- Purpose: the dark face of a toy quadcopter, with a white lamp in each eye.
- Datum: midplane of the nose, at eye height; depths run back from the nose's surface, which is an upright cylinder of 42 mm radius.
- Pocket in the nose: two ovals, 9.8 x 5.8 mm, centred 11 mm to each side, joined by a slot 2.9 mm high whose middle lies 0.3 mm lower. The four corners where slot and ovals meet are rounded to a radius of 3.9 mm.
- Seats: only at the pocket's two ends, beyond 15 mm from the midplane, 2.6 mm deep. The rest is open behind.
- Lamps: 3 mm round, domed, with a flange 3.8 mm across. They go in from behind, pointing straight ahead on the ovals' centres. The flange's front is 4.2 mm behind the nose's surface there, and the dome ends level with that surface.
- Glossy black; no load beyond a finger's touch.
- Yearly need: 300,000.

This is a piece for looks that must also aim two lamps. Black ABS from a polished cavity comes out glossy without paint and glues well to lamps and nose.

The outline follows the pocket with about 0.1 mm of clearance. The visor is 2.4 mm thick and curved like the nose, so on its end seats it lies 0.2 mm below the surface, where it is less easily scratched.

Behind each eye a 5 mm boss carries a 3.1 mm bore. The boss ends where the lamp's flange must stop, so the flange sets the depth and the bore sets the direction. In front, each eye is dished in two oval steps round the lamp, which gives the look of a reflector without a separate one.

Both faces are curved about the same upright axis. The mould parts along the back and opens fore and aft, the direction of the lamp bores, so it needs no slide.

The part in CadQuery (millimetres):

```python
"""Visor. The nose points to -Y and Z is up; the origin is on the midplane, 44.5 behind the nose's surface there and 19.5 below eye height."""

import math
import cadquery as cq

NOSE_Y = -44.5
NOSE_R = 42
EYE_X, EYE_Z, EYE_W, EYE_H = 11, 19.5, 9.6, 5.6
EYE_RINGS = [((-0.1, 0.35), (0.45, 0.55)), ((0.4, 0.85), (1.3, 1.15))]  # depth and inset of the two steps of a reflector's dish
BAR_Z, BAR_H = 19.2, 2.7
FILLET_R = 4  # between the bar and the eyes
VISOR_T, VISOR_SET = 2.4, 0.2  # thickness, and how far it lies behind the rim
LAMP_D, LAMP_Y = 3, -37.8  # T-1 lamp; back of its flange
HEIGHT = 35
EYES = [(EYE_X, EYE_Z), (-EYE_X, EYE_Z)]


def station(y):
    """The plane across the craft at y; its own x and y are X and Z, and its normal points forward."""
    return cq.Workplane("XZ", origin=(0, y, 0))


def nose_drum(setback):
    """The nose's front is a part of this upright drum."""
    return cq.Workplane("XY", origin=(0, NOSE_Y + NOSE_R, 0)).circle(NOSE_R - setback).extrude(HEIGHT)


def bar_fillet(side):
    """The fillet above (1) or below (-1) the bar: its angle on the eye's ellipse, and its points on the bar, midway and on the eye."""
    a, b = EYE_W / 2, EYE_H / 2
    edge_z = BAR_Z + side * BAR_H / 2
    centre_z = edge_z + side * FILLET_R
    low, high = 0, math.pi / 2
    for _ in range(60):
        t = (low + high) / 2
        lean = math.atan2(b * math.cos(t), a * math.sin(t))  # of the ellipse's normal, from upright
        if b * math.sin(t) + FILLET_R * math.cos(lean) < side * (centre_z - EYE_Z):
            low = t
        else:
            high = t
    eye = (EYE_X - a * math.cos(t), EYE_Z + side * b * math.sin(t))
    centre_x = eye[0] - FILLET_R * math.sin(lean)
    middle = (centre_x + FILLET_R * math.sin(lean / 2), centre_z - side * FILLET_R * math.cos(lean / 2))
    return math.degrees(t), (centre_x, edge_z), middle, eye


def visor_blank(y, depth):
    top_angle, top_bar, top_middle, top_eye = bar_fillet(1)
    low_angle, low_bar, low_middle, low_eye = bar_fillet(-1)
    return (
        station(y)
        .moveTo(0, BAR_Z - BAR_H / 2)
        .lineTo(*low_bar)
        .threePointArc(low_middle, low_eye)
        .moveTo(EYE_X, EYE_Z)
        .ellipseArc(EYE_W / 2, EYE_H / 2, low_angle - 180, 180 - top_angle, startAtCurrent=False)
        .moveTo(*top_eye)
        .threePointArc(top_middle, top_bar)
        .lineTo(0, BAR_Z + BAR_H / 2)
        .close()
        .extrude(-depth)
        .mirror("YZ", union=True)
    )


def make_visor():
    visor = (
        visor_blank(NOSE_Y - 1, 8)
        .intersect(nose_drum(VISOR_SET))
        .cut(nose_drum(VISOR_SET + VISOR_T))
        .union(station(LAMP_Y - 1).pushPoints(EYES).circle(LAMP_D / 2 + 1).extrude(2.6))
    )
    for side in (1, -1):
        slant = side * math.asin(EYE_X / NOSE_R)
        normal = cq.Vector(math.sin(slant), -math.cos(slant), 0)
        face = cq.Plane(
            origin=cq.Vector(0, NOSE_Y + NOSE_R, EYE_Z) + normal * (NOSE_R - VISOR_SET),
            xDir=(-normal.y, normal.x, 0),
            normal=normal,
        )
        for (depth1, inset1), (depth2, inset2) in EYE_RINGS:
            dish = (
                cq.Workplane(face)
                .workplane(offset=-depth1)
                .ellipse(EYE_W / 2 - inset1 * 1.6, EYE_H / 2 - inset1)
                .workplane(offset=depth1 - depth2)
                .ellipse(EYE_W / 2 - inset2 * 1.6, EYE_H / 2 - inset2)
                .loft()
            )
            visor = visor.cut(dish)
    return visor.cut(station(LAMP_Y).pushPoints(EYES).circle(LAMP_D / 2 + 0.05).extrude(8))


result = make_visor()
```
